The robot's domed cover is two ABS shells that meet on its flat top, right above battery and boards. Spilt drink must not drip through the seam. This part closes it from below and stays with the rear shell; the front shell goes on first, and the rear one then slides in from behind.

Datum: middle of the seam, at the top's underside.
- Holes for the figure's legs begin 53 mm left and right.
- The underside is flat to 62 mm from the dome's axis, which lies 42 mm ahead of the seam, then curves down at 68.3 mm radius.
- The battery and boards below the seam lie within 47 mm each side. The keypad's tail runs 10 mm below, and the other leads lie lower.
- Foam round that tail, where it comes through the front shell, hangs 5 mm below the top and ends 6 mm ahead of the seam.
- Seal: half-round foam strip, 6 mm wide and 3 mm high, to be squeezed by 30%.

A finger on the keypad can press the front shell's edge down with 20 N. 20 a year.

Solvent cement joins ABS to ABS without screws through the visible top, so this lip is printed in ABS filament, trough upward. A band 9 mm wide behind the seam takes the cement.

The trough is 8 mm wide and 2.1 mm deep. The 3 mm seal then stands 0.9 mm proud and is squeezed by 30% when both shells lie on it. At 104 mm long, the lip stops 1 mm short of each leg hole. Its open ends lie 5 mm beyond battery and boards, so whatever gets past the seal runs out clear of them.

Ahead of the trough a narrow land catches the front shell if a key is pressed hard. It lies 0.4 mm low and has a bevel, so it slides under the shell, and it ends 0.5 mm short of the keypad's foam. If only 20 mm of length takes the 20 N, the 2.4 mm trough floor sees about 9 MPa.

The rear corners are trimmed to the dome's curve, and the whole lip is 4.5 mm deep, above the leads.

CAD program (FreeCAD, mm):

```python
"""Seam lip. Cemented under the rear shell's top, from one post's hole to the other. Its trough holds the seam's seal, and ends beyond the boards and the battery;
the lip slides under the front shell's edge, which bears on it when a key is pressed."""

import math
import FreeCAD as App
import Part
from FreeCAD import Vector

DOME_TOP, DOME_HEM, DOME_FLAT_R, DOME_WALL = 195, 52, 62, 1.7
DOME_ARCS = ((70, 65), (220, 86))  # radius, and the angle from upright at which each ends
LIP_W = 104
LIP_T = 4.5
LIP_REACH = (-5.5, 13)
TROUGH_W = 8
TROUGH_DEPTH = 2.1
POST_Y = 42


def dome_side(inset):
    """Half the dome's section, filled to its axis, so far inside its outer face."""
    centre, start = Vector(DOME_FLAT_R, 0, DOME_TOP - DOME_ARCS[0][0]), 0

    def at(r, a):
        return centre + Vector(math.sin(math.radians(a)), 0, math.cos(math.radians(a))) * r

    edges = []
    for k, (r, end) in enumerate(DOME_ARCS):
        if k:
            centre = at(DOME_ARCS[k - 1][0] - r, start)
        edges.append(Part.Arc(at(r - inset, start), at(r - inset, (start + end) / 2), at(r - inset, end)).toShape())
        start = end
    p = at(r - inset, end)
    edges += Part.makePolygon([
        p,
        Vector(p.x + (p.z - DOME_HEM) / math.tan(math.radians(end)), 0, DOME_HEM),
        Vector(0, 0, DOME_HEM),
        Vector(0, 0, DOME_TOP - inset),
        Vector(DOME_FLAT_R, 0, DOME_TOP - inset),
    ]).Edges
    return Part.Face(Part.Wire(edges))


def dome_body(inset):
    return dome_side(inset).revolve(Vector(0, 0, 0), Vector(0, 0, 1), 360)


(front, back), half = LIP_REACH, TROUGH_W / 2
profile = [
    (back, -0.1), (half, -0.1), (half, -TROUGH_DEPTH), (-half, -TROUGH_DEPTH), (-half, -0.4),
    (front + 0.5, -0.4), (front, -1), (front, -LIP_T), (back, -LIP_T), (back, -0.1),
]
section = Part.Face(Part.makePolygon([Vector(-LIP_W / 2, y, z) for y, z in profile]))
lip = section.extrude(Vector(LIP_W, 0, 0))
dome = dome_body(DOME_WALL + 0.1).translated(Vector(0, -POST_Y, DOME_WALL - DOME_TOP))

result = lip.common(dome)
Part.show(result)
```
